This part joins a male Luer to soft PVC tube (2.38 mm bore, 0.8 mm wall) in see-through lines for water and buffers, and 500,000 are needed a year. Measured from its mouth, it takes a 6% male cone with a 3.925 to 3.990 mm tip in a coaxial socket, 4.270 to 4.315 mm at the mouth and at least 7.5 mm deep, and a lock collar on a right-hand, two-start thread of 5 mm lead, 7.73 to 7.83 mm over the crests, with the body at most 6.73 mm across for the first 5.5 mm; the tube goes on the opposite end, within 18 mm of the mouth and a 10 mm circle. It must stand 6.9 bar, a 35 N pull on the thread, 120 N mm of tightening by bare fingers, a 5 N side knock at the tube end, 70% ethanol, and 121 °C unloaded.

The socket is stretched by every male cone and then meets ethanol, so I choose medical polypropylene, which bears both and the autoclave. The quantity suits injection moulding in one piece.

The 6.4 mm hub leaves at least 1.07 mm of wall around the 4.29 mm cone. Two half-turn ribs, 7.78 mm across, fade out before the side slides meet, so the tool needs no unscrewing. Behind the collar's space, a lozenge grip 9 mm across lets the fingers hold 120 N mm with about 24 N on each ear. Its front face stops the tube.

A single barb rises from a 2.3 mm tip, which enters the tube freely, to a sharp 3.5 mm crest. An unsplit pocket forms it, so no seam runs across the seal. The neck is 2.7 mm, flared to 3.3 mm at its root; a 5 N knock gives 16 MPa at its thinnest section, about half of yield. The 1.4 mm bore opens to the socket through a rounded cone that leaves no flat floor.

CAD program (CadQuery, mm):

```python
"""Adapter."""

from math import asin, cos, radians, sin, tan
import cadquery as cq

HUB_D = 6.4  # ISO 594-2: 6.73 at most for 5.5 from the mouth
HUB_L = 8.8
RIM_R = 0.2
GRIP_L = 2.4
GRIP_W = 9.0
EAR_R = 1.5
EDGE_R = 0.1
GRIP_DRAFT = 0.5  # of its two end faces, each way from the ears
THREAD_D = 7.78
THREAD_L = 2.5
STARTS = 2
LEAD = 5.0
CREST_W = 0.4
FLANK = 25
RIB_Z = 1.4  # middle of the crest, halfway along a rib
RUN_OUT = 3  # draft of the flats that trim each rib and fade it into the hub
MOUTH_D = 4.29  # 4.270 to 4.315
LUER_TAPER = 0.06  # on the diameter
SOCKET_DEPTH = 7.7
ENTRY_L = 0.5  # lead-in at the mouth
ENTRY_ANGLE = 30  # to the axis
FLOOR_L = 0.7  # cone from the socket into the bore
FLOOR_R = 0.3  # at both ends of that cone
SHANK_D = 2.7
SHANK_L = 3.7
ROOT_D = 3.3
ROOT_L = 1.7
ROOT_R = 0.4
BARB_D = 3.5
BARB_L = 3.5
STEP_R = 0.15  # in the corner behind the crest
TIP_D = 2.3
TIP_R = 0.2
BORE_D = 1.4  # at the tip
BORE_DRAFT = 0.5  # widening toward the socket
BARB_Z = HUB_L + SHANK_L
LENGTH = BARB_Z + BARB_L
FLOOR_Z = SOCKET_DEPTH + FLOOR_L
GRIP_Z = HUB_L - GRIP_L / 2


def corner(x, y):
    return cq.selectors.NearestToPointSelector((x, y, 0))


def socket_r(z):
    return (MOUTH_D - LUER_TAPER * z) / 2


def bore_r(z):
    return BORE_D / 2 + (LENGTH - z) * tan(radians(BORE_DRAFT))


def thread_rib():
    """One start of the thread, on the +y side, rooted a little inside the hub."""
    start = RIB_Z - LEAD / STARTS / 2
    depth = (THREAD_D - HUB_D) / 2 + RIM_R
    base = CREST_W + 2 * depth * tan(radians(FLANK))
    crest_r = THREAD_D / 2
    helix = cq.Wire.makeHelix(LEAD, LEAD / STARTS, crest_r, center=cq.Vector(0, 0, start))
    rib = (
        cq.Workplane("XZ")
        .polyline([
            (crest_r - depth, start - base / 2),
            (crest_r, start - CREST_W / 2),
            (crest_r, start + CREST_W / 2),
            (crest_r - depth, start + base / 2),
        ])
        .close()
        .sweep(helix, isFrenet=True)
    )
    trim = (
        cq.Workplane("ZX")
        .center((RIM_R + THREAD_L) / 2, 0)
        .rect(THREAD_L - RIM_R, HUB_D)
        .extrude(THREAD_D, taper=RUN_OUT)
    )
    return rib.intersect(trim)


def finger_grip():
    """The lozenge, whose front face stops the tube."""
    lean = asin((HUB_D / 2 - EAR_R) / (GRIP_W / 2 - EAR_R))
    wide, high = HUB_D / 2 / sin(lean), HUB_D / 2 / cos(lean)
    lozenge = (
        cq.Sketch()
        .polygon([(wide, 0), (0, high), (-wide, 0), (0, -high), (wide, 0)])
        .vertices(corner(wide, 0) + corner(-wide, 0))
        .fillet(EAR_R)
        .reset()
        .vertices(corner(0, high) + corner(0, -high))
        .fillet(HUB_D / 2)
        .reset()
    )
    middle, side = GRIP_L / 2, GRIP_L / 2 - HUB_D * tan(radians(GRIP_DRAFT))
    ends = (
        cq.Workplane("YZ", origin=(0, 0, GRIP_Z))
        .polyline([(0, middle), (-HUB_D, side), (-HUB_D, -side),
                   (0, -middle), (HUB_D, -side), (HUB_D, side)])
        .close()
        .extrude(GRIP_W, both=True)
    )
    return (
        cq.Workplane("XY", origin=(0, 0, GRIP_Z))
        .placeSketch(lozenge)
        .extrude(GRIP_L, both=True)
        .intersect(ends)
    )


def passage():
    """The way of the liquid: lead-in, Luer cone, floor cone and bore."""
    mouth = socket_r(ENTRY_L) + ENTRY_L * tan(radians(ENTRY_ANGLE))
    wall = (
        cq.Sketch()
        .polygon([
            (0, 0),
            (mouth, 0),
            *[(socket_r(z), z) for z in (ENTRY_L, SOCKET_DEPTH)],
            *[(bore_r(z), z) for z in (FLOOR_Z, LENGTH)],
            (0, LENGTH),
            (0, 0),
        ])
        .vertices(corner(socket_r(SOCKET_DEPTH), SOCKET_DEPTH) + corner(bore_r(FLOOR_Z), FLOOR_Z))
        .fillet(FLOOR_R)
        .reset()
    )
    return cq.Workplane("XZ").placeSketch(wall).revolve(360, (0, 0, 0), (0, 1, 0))


# Hub and grip
adapter = (
    cq.Workplane("XY")
    .circle(HUB_D / 2)
    .extrude(GRIP_Z)
    .faces("<Z")
    .edges()
    .fillet(RIM_R)
    .union(finger_grip())
)
adapter = (
    adapter.faces(">Z")
    .edges()
    .filter(lambda edge: abs(edge.Center().y) > EDGE_R)
    .fillet(EDGE_R)
)

# Shank with its flared root, and the barb with its sharp crest
foot_z, foot_r = HUB_L - HUB_D / 2 * tan(radians(GRIP_DRAFT)), ROOT_D / 2 + 2 * ROOT_R
barb = (
    cq.Sketch()
    .polygon([
        (0, GRIP_Z), (foot_r, GRIP_Z), (foot_r, foot_z), (ROOT_D / 2, foot_z),
        (SHANK_D / 2, HUB_L + ROOT_L), (SHANK_D / 2, BARB_Z),
        (BARB_D / 2, BARB_Z), (TIP_D / 2, LENGTH), (0, LENGTH), (0, GRIP_Z),
    ])
    .vertices(corner(ROOT_D / 2, foot_z))
    .fillet(ROOT_R)
    .reset()
    .vertices(corner(SHANK_D / 2, BARB_Z))
    .fillet(STEP_R)
    .reset()
    .vertices(corner(TIP_D / 2, LENGTH))
    .fillet(TIP_R)
    .reset()
)
adapter = adapter.union(
    cq.Workplane("XZ").placeSketch(barb).revolve(360, (0, 0, 0), (0, 1, 0))
)

# Lock thread
rib = thread_rib()
for i in range(STARTS):
    adapter = adapter.union(rib.rotate((0, 0, 0), (0, 0, 1), i * 360 / STARTS))

# Socket and bore
result = adapter.cut(passage())
```
